This part links a tension bolt to the idler axle of a rubber track, so the track can be tightened from the machine's front against a pull of up to 900 N. With the axle's axis as datum, the axle has a round boss 28 mm across that must be free to turn while it is screwed tight, available over the first 10 mm from the track plate; an M5 × 25 bolt lies 5 mm off the plate, its head bearing on the front of a fixed 10 mm block whose rear face is 36 mm ahead. The axle adjusts 6 mm forward and, with the bolt out, slides 24 mm back towards two screw heads, 8.5 mm across, at 47 mm behind and 15 mm to either side. It works in spray and grit; 400 a year.

The bolt has to pull on an axle that also turns, so I put a closed ring around the boss with 0.3 mm of play. It is milled from 10 mm thick 6061-T6 and anodised; the thickness fills the boss's free length.

The ring's outer radius is 19 mm. That leaves a wall of 4.85 mm, where 900 N over two sections of 48.5 mm² gives under 10 MPa of plain tension. The boss also bends the ring: if it pushes at a single point, the moment is 900 N × 16.6 mm / π = 4750 N mm, which on a section modulus of 39 mm³ gives about 120 MPa. That is half of the 240 MPa at which 6061-T6 yields, so the ring holds. It also clears the screw heads by about 4 mm when the axle is fully back.

Tangent flanks lead into a flat nose 30 mm from the axis. The nose meets the block after about 6 mm of forward travel. It is threaded M5 right through to the bore, so the bolt engages 9 mm with the block's rear face 36 mm ahead and can still advance the full 6 mm without touching the boss.

The part in CadQuery (millimetres):

```python
"""Tension yoke."""

import math
import cadquery as cq

IDLER_BOSS = 28
YOKE_R, YOKE_T, YOKE_NOSE, YOKE_NOSE_W, YOKE_PLAY = 19, 10, 30, 14, 0.3  # a yoke round the axle's boss, which a bolt draws forward

# the flanks are the outer tangents of the ring and of a circle at the nose
spread = math.acos((YOKE_R - YOKE_NOSE_W / 2) / YOKE_NOSE)
tangent_x, tangent_y = YOKE_R * math.cos(spread), YOKE_R * math.sin(spread)
nose_y = YOKE_NOSE_W / 2 / math.sin(spread)

yoke = (
    cq.Workplane("XY")
    .moveTo(tangent_x, -tangent_y)
    .lineTo(YOKE_NOSE, -nose_y)
    .lineTo(YOKE_NOSE, nose_y)
    .lineTo(tangent_x, tangent_y)
    .threePointArc((-YOKE_R, 0), (tangent_x, -tangent_y))
    .close()
    .moveTo(0, 0)
    .circle((IDLER_BOSS + YOKE_PLAY) / 2)
    .extrude(YOKE_T)
)

bolt_hole = cq.Workplane("YZ", origin=(0, 0, YOKE_T / 2)).circle(5 / 2).extrude(YOKE_NOSE)

result = yoke.cut(bolt_hole)
```
